The stem carries a rifle sight's aperture and slides 10.5 mm in a fixed tube of 4.0 mm bore. Heights are from its foot, x forward from its axis.

- Tube top: 27.8 with the stem down. A half-round notch in its front, 2.05 mm wide and 1 mm deep, clears the leaf's tail. Each 1 mm of rise is to be read there, from behind.
- Drive key, in front: 2.01 mm wide, 5 mm long, round ends, middle at 9.3, inner face at x = 0.5.
- Bowed spring strip, behind: 11 × 1.8 mm, middle at 10.5, resting at x = -1.1.
- Aperture centre: 33.1; hole 2 to 3 mm.
- A flip-down leaf in front carries a finer hole: disc 3 mm across, 1 mm thick, its back at x = -0.1. It turns 115 degrees on a 1 × 4 mm spring pin at x = 0.8, height 29.8. Its tail is 1.4 mm wide and reaches 2.5 mm from the pin.

Worst load: 50 N at the aperture, any direction. Head up to 8 mm wide. Rain and glare. 400 a year.

A thin shank with two seats cut into it needs a strong steel: 42CrMo4 bar at about 30 HRC, turned, then milled from front and rear with no later hardening to bend it. The finished stem is blued and oiled against rain and glare.

The shank is 3.96 mm. The seats, 2 mm wide with round ends, are 5 mm long for the key and 13 mm for the spring. Where they overlap is the weakest section. Fully raised, 50 N gives 50 × 15.8 = 790 N mm at the tube's top, falling to about 490 there, and 490 × 1.83 / 3.8 = 235 MPa, well inside this steel's yield.

The head is a ring 7 mm across and 3.6 mm thick with a 2.4 mm hole. The rear is dished to a 4 mm radius, so the hole's edge is only about 0.4 mm thick and reflects little.

In front, a 4.4 mm nest takes the leaf's disc, with its floor at x = -0.1. A 1.5 mm notch below gives the tail room to swing, and leaves two cheeks for the pin. Eleven marks, 1 mm apart, are cut behind.

CAD program (CadQuery, mm):

```python
"""Stem."""

from math import copysign, sqrt
import cadquery as cq

SOCKET_FLOOR = 12.5
WASHER_GAP = 0.3
TUBE_Z = 6.5
TUBE_BORE = 4
TUBE_L = 27.8
LEAD_IN = 0.2
SLEEVE_Z = SOCKET_FLOOR + WASHER_GAP
PITCH = 1
STEM_D, HEAD_Z = TUBE_BORE - 0.04, 29.5  # the foot is drawn without its centre hole
RING_D, RING_T, RING_Z, RING_BLEND = 7, 3.6, 33.1, 1.1
CUP_D, CUP_R = 6.2, 4
FLAT_Z = 28.3  # the ring's faces run down onto the neck
PEEP_D, NEST_D, NEST_X = 2.4, 4.4, -0.1
KEYSEAT_W, RACK_X, SPRING_X = 2, 0.5, -1.1  # seats for the drive key in front and the spring behind, and their floors
TICKS, TICK_DEPTH = 11, 0.15  # scale, a tick for each 1 mm of rise, read against the tube's top
NOTCH_W, NOTCH_X, NOTCH_Z, NOTCH_TOP = 1.5, NEST_X - 0.15, 27.2, 31.2  # for the leaf's tail
RACK_TEETH = 5
RACK_Z = SLEEVE_Z - TUBE_Z + 3 * PITCH
RACK_L = RACK_TEETH * PITCH
SPRING_L = 11
SPRING_Z = 10.5
PIN_D = 1
PIN_X = 0.8
PIN_Z = 29.8


def key_outline(length, width, z=0):
    return cq.Sketch().push([(0, z)]).slot(length - width, width, 90)


def head():
    ring = cq.Workplane("YZ", origin=(0, 0, RING_Z)).circle(RING_D / 2).extrude(RING_T / 2, both=True)
    neck = cq.Workplane(origin=(0, 0, HEAD_Z)).box(RING_T, STEM_D, RING_D / 2, centered=(True, True, False))
    return ring.union(neck).edges("|X").edges(">>Z[1]").fillet(RING_BLEND)


def keyseats():
    """The outline and the floor of the drive key's seat, and of the spring's."""
    return [(key_outline(RACK_L, KEYSEAT_W, RACK_Z), RACK_X), (key_outline(SPRING_L + KEYSEAT_W, KEYSEAT_W, SPRING_Z), SPRING_X)]


stem = cq.Workplane("XY").circle(STEM_D / 2).extrude(HEAD_Z).faces("<Z").chamfer(LEAD_IN)
for outline, floor in keyseats():
    stem = stem.cut(
        cq.Workplane("YZ", origin=(floor, 0, 0)).placeSketch(outline).extrude(copysign(STEM_D, floor))
    )
stem = stem.cut(
    cq.Workplane(origin=(0, 0, FLAT_Z))
    .pushPoints([(-RING_T, 0), (RING_T, 0)])
    .box(RING_T, RING_D, RING_D, centered=(True, True, False))
)
stem = stem.union(head())
stem = stem.cut(
    cq.Workplane("YZ", origin=(-RING_T / 2 - sqrt(CUP_R**2 - CUP_D**2 / 4), 0, RING_Z)).sphere(CUP_R)
)
stem = stem.copyWorkplane(cq.Workplane("YZ", origin=(RING_T / 2, 0, RING_Z))).cboreHole(
    PEEP_D, NEST_D, RING_T / 2 - NEST_X
)
stem = stem.cut(
    cq.Workplane("YZ", origin=(NOTCH_X, 0, (NOTCH_Z + NOTCH_TOP) / 2))
    .slot2D(NOTCH_TOP - NOTCH_Z + NOTCH_W, NOTCH_W, 90)
    .extrude(RING_T)
)
stem = stem.cut(
    cq.Workplane("XZ", origin=(PIN_X, 0, PIN_Z)).circle(PIN_D / 2).extrude(RING_D, both=True)
)
stem = stem.cut(
    cq.Workplane("XZ")
    .pushPoints([(-STEM_D / 2 - TICK_DEPTH, TUBE_L - k * PITCH) for k in range(TICKS)])
    .polygon(4, 4 * TICK_DEPTH)
    .extrude(STEM_D, both=True)
)

result = stem
```
